At each end of the machine's base, the hem of an air chamber must be held down airtight along a straight edge. Please design the clamp for it; we need 60 a year.

Eight M6 screws stand in a row, at 66, 198, 330 and 407 either side of the middle. Each goes into a nut with a head of 12 diameter that stands 4 above the base. Between base and clamp lie 3 mm of soft foam, to be squeezed to 2, and 2 mm of cloth. A 6 mm cord in the cloth's edge runs parallel to the screws, its axis 13 outside their line, and must not pull through. At both corners it turns and runs on along the sides, its axis 13 beyond the end screws.

Similar clamps along the two sides end 10.5 short of your screw line. The cloth pulls with up to 2.4 N per mm. The clamp is visible and gets kicked and wiped.

A stiff, straight bar is all this needs: flat 6061-T6, 20 x 6, sawn to 830 and drilled with eight 6.6 holes. It is a stock section, so there's nothing to machine but the holes. Left sharp, its edges and sawn corners would cut feet, wiping hands and the taut cloth. So all outer edges are broken by 0.5 and the four corners rounded to 2, which a file does.

The thickness comes from the gap between screws. Over 132, treated as simply supported, 2.4 N/mm bends the bar by 0.39 mm at 44 MPa. The foam is squeezed by 1 mm, so it still seals in mid-span. At 3 mm thick the bar would bend eight times as far, about 3 mm, and leak.

With 20 of width, the outer edge lies 10 from the screws, right against the cord, which can't slip under. The inner edge leaves 0.5 to the side clamps, and the ends stop 2 short of the cord along the sides. The bar seats on the nuts' heads, so tightening the screws can't crush the foam.

The part in CadQuery (millimetres):

```python
"""End hem strip."""

import cadquery as cq

CLEAR = {3: 3.4, 4: 4.5, 5: 5.5, 6: 6.6, 8: 9, 10: 11, 12: 13.5}
HALF = 425
HEM_W = 20
HEM_T = 6
CORNER_R, EDGE_BREAK = 2, 0.5  # feet, wiping hands and the taut cloth touch it
KEDER_D = 6
HEM_X = HALF - 2
HEM_MID_X = HEM_X - KEDER_D - HEM_W / 2
HEM_END_XS = [-HEM_MID_X, *(132 * (k - 2.5) for k in range(6)), HEM_MID_X]

length = 2 * HEM_MID_X + HEM_W - 4

result = (
    cq.Workplane("XY")
    .box(length, HEM_W, HEM_T, centered=(True, True, False))
    .edges("|Z")
    .fillet(CORNER_R)
    .faces("<Z or >Z")  # underside and top
    .edges()
    .chamfer(EDGE_BREAK)
    .faces(">Z")
    .workplane(origin=(0, 0, HEM_T))
    .pushPoints([(x, 0) for x in HEM_END_XS])
    .hole(CLEAR[6])
)
```
